- 20,000 a year are needed of this hollow connector, which joins a soft polymer suction cup to a robot's gripper and carries its vacuum.
- Cup side, measured down from the neck's top face: a plain 12 mm socket, 18 mm deep, with a 0.5 mm lead-in, in a 20 mm neck. Then a 9.5 mm throat, 3 mm long, with a 0.8 mm lead-in, opening at a flat seat of 17 mm.
- The gripped work can rise to 32 mm below that face.
- Gripper side: a G1/4 female port, at least 12 mm deep, countersunk up to 13.4 mm. Its face should sit within 2 mm of the neck. Other grippers have a G1/8 male stud, up to 8 mm long.
- Air passage: at least 6 mm across.
- Loads: 89 N pulling the cup off; 4 N m of tightening, with access only through the cup's mouth.
- Cups are changed by hand while this piece stays in the gripper.
- 0 to 60 °C, dusty air.

One piece serves both grippers, so I put the G1/8 inside the G1/4 and turn it from C360 brass bar, which cuts fast. The wall at the relief is then 0.84 mm. At 4 N m pull and twist make about 75 MPa there, which brass bears.

No spanner reaches it, so a broached hexagon of 6.1 mm across flats takes a 6 mm key from below and passes the air.

The stem is 12.5 mm, tight in the socket, with three barbs of 13.6 mm for the seal. Barbs alone could slip in soft polymer, so a 9.8 mm shank passes the throat to a 14.5 mm head with a flat back. Its 0.5 mm rim radius spares the cup when it is pulled off, and a 4 mm nose leads it in. The tip ends 26 mm down, 6 mm clear of the work.

A 14.5 mm collar, backed by a cone, stops on the port's face outside the countersink.

CAD program (FreeCAD, mm):

```python
"""Fitting. A hollow brass nipple. It has no outer hexagon: a key tightens it through the cup's mouth.

It is tightened to 4 N m with thread sealant, and stays in the port when the cup is changed.
The G1/8 port seals on its thread too: the end face is too narrow for a washer."""

import FreeCAD as App
import Part
from FreeCAD import Vector
from math import ceil, cos, radians, sin, tan

SOCKET_DEPTH = 18
THROAT_LENGTH = 3
FITTING_HEIGHT = 9.2
MALE_D, MALE_MINOR_D, MALE_PITCH = 13.157, 11.445, 25.4 / 19
FLANK_ANGLE, ROOT_FLAT = 55, MALE_PITCH / 6  # ISO 228; root and crest are drawn flat
FEMALE_D = 9.728
FEMALE_DRILL_D = 8.8
FEMALE_DEPTH = 10  # one diameter
FEMALE_DRILL_DEPTH, DRILL_POINT = 26, 140  # hollows the stem, and leaves 9 of hexagon for the key
MOUTH_D = 9.9  # just over the female thread, to leave the end face its width
COLLAR_D, COLLAR_HEIGHT = 14.5, 0.5  # the stop on the port's face: 63 MPa at 4 N m round a countersink of 13.4
COLLAR_BACK = 1.5  # a cone under the thin collar bears the pull of the tightened thread
RELIEF_D, RELIEF_WIDTH = 11.4, 1.2
THREAD_RUN_OUT = 0.2  # into the relief
STEM_D = 12.5  # 0.5 tight in the socket
BARB_D, BARB_LAND, BARB_RAMP = 13.6, 0.5, 2.5
BARBS, FIRST_BARB, BARB_PITCH = 3, 4, 4.5
SHANK_D, SHANK_PLAY = 9.8, 0.3  # 0.3 tight in the throat, and 0.3 longer than it
HEAD_D, HEAD_LAND, HEAD_RIM_R = 14.5, 0.7, 0.5
NOSE_LENGTH, TIP_D = 4, 8.5  # the lead-in for socket and throat
KEY_AF = 6.1  # air passage, and socket for an ISO 2936 hexagon key of 6
KEY_LEAD_D = 7.4
THREAD_DEPTH = (MALE_D - MALE_MINOR_D) / 2
THREAD_CHAMFER = (MALE_D - RELIEF_D) / 2
RELIEF_TOP = COLLAR_HEIGHT + RELIEF_WIDTH
THREAD_END = RELIEF_TOP - THREAD_RUN_OUT
THREAD_TURNS = ceil((FITTING_HEIGHT - THREAD_END) / MALE_PITCH)
BARB_TOPS = [-FIRST_BARB - k * BARB_PITCH for k in range(BARBS)]
STEP_CONE = (STEM_D - SHANK_D) / 2
HEAD_TOP = -(SOCKET_DEPTH + THROAT_LENGTH + SHANK_PLAY)
STEM_LENGTH = -HEAD_TOP + HEAD_LAND + NOSE_LENGTH


def fitting_outline():
    """The turned outline from the threaded end to the stem's tip."""
    points = [(RELIEF_D / 2, FITTING_HEIGHT), (MALE_D / 2, FITTING_HEIGHT - THREAD_CHAMFER),
              (MALE_D / 2, RELIEF_TOP + THREAD_CHAMFER), (RELIEF_D / 2, RELIEF_TOP), (RELIEF_D / 2, COLLAR_HEIGHT),
              (COLLAR_D / 2, COLLAR_HEIGHT), (COLLAR_D / 2, 0), (STEM_D / 2, -COLLAR_BACK)]
    for top in BARB_TOPS:
        points += [(STEM_D / 2, top), (BARB_D / 2, top), (BARB_D / 2, top - BARB_LAND), (STEM_D / 2, top - BARB_LAND - BARB_RAMP)]
    return points + [(STEM_D / 2, STEP_CONE - SOCKET_DEPTH), (SHANK_D / 2, -SOCKET_DEPTH), (SHANK_D / 2, HEAD_TOP),
                     (HEAD_D / 2, HEAD_TOP), (HEAD_D / 2, HEAD_TOP - HEAD_LAND), (TIP_D / 2, -STEM_LENGTH)]


def turn(outline):
    """The solid turned about Z from an outline of (radius, height) points."""
    points = [Vector(r, 0, z) for r, z in outline]
    face = Part.Face(Part.makePolygon(points + points[:1]))
    return face.revolve(Vector(0, 0, 0), Vector(0, 0, 1), 360)


drill_end = FITTING_HEIGHT - FEMALE_DRILL_DEPTH
drill_tip = drill_end - FEMALE_DRILL_D / 2 / tan(radians(DRILL_POINT / 2))
tap_end = FITTING_HEIGHT - FEMALE_DEPTH
groove_depth = THREAD_DEPTH + 0.1  # the groove's section stands clear of the crest
groove_half = ROOT_FLAT / 2 + groove_depth * tan(radians(FLANK_ANGLE / 2))

# Thread blank, relief, collar, barbed stem, shank and rounded retaining head
fitting = turn([(0, -STEM_LENGTH), *reversed(fitting_outline()), (0, FITTING_HEIGHT)])
head_rim = [e for e in fitting.Edges
            if isinstance(e.Curve, Part.Circle)
            and abs(e.Curve.Radius - HEAD_D / 2) < 1e-4
            and abs(e.Curve.Center.z - HEAD_TOP) < 1e-4]
fitting = fitting.makeFillet(HEAD_RIM_R, head_rim)

helix = Part.makeHelix(MALE_PITCH, MALE_PITCH, MALE_MINOR_D / 2)
root_r, crest_r = MALE_MINOR_D / 2, MALE_MINOR_D / 2 + groove_depth
section = Part.makePolygon([Vector(root_r, 0, -ROOT_FLAT / 2), Vector(crest_r, 0, -groove_half),
                            Vector(crest_r, 0, groove_half), Vector(root_r, 0, ROOT_FLAT / 2),
                            Vector(root_r, 0, -ROOT_FLAT / 2)])
groove = Part.Wire(helix.Edges).makePipeShell([section], True, True)
for k in range(THREAD_TURNS):
    fitting = fitting.cut(groove.translated(Vector(0, 0, THREAD_END + k * MALE_PITCH)))

# Countersunk G1/8 port over its tap hole
port = turn([(0, drill_tip), (FEMALE_DRILL_D / 2, drill_end), (FEMALE_DRILL_D / 2, tap_end), (FEMALE_D / 2, tap_end),
             (FEMALE_D / 2, FITTING_HEIGHT - (MOUTH_D - FEMALE_D) / 2), (MOUTH_D / 2, FITTING_HEIGHT), (0, FITTING_HEIGHT)])
fitting = fitting.cut(port)

# Hexagon passage through the stem, with a lead-in for the key
key_r = KEY_AF / 2 / cos(radians(30))
corners = [Vector(key_r * cos(radians(60 * k)), key_r * sin(radians(60 * k)), -STEM_LENGTH) for k in range(6)]
passage = Part.Face(Part.makePolygon(corners + corners[:1])).extrude(Vector(0, 0, STEM_LENGTH))
fitting = fitting.cut(passage)
key_lead = Part.makeCone(KEY_LEAD_D / 2, 0, KEY_LEAD_D / 2, Vector(0, 0, -STEM_LENGTH))
fitting = fitting.cut(key_lead)

result = fitting
Part.show(result)
```
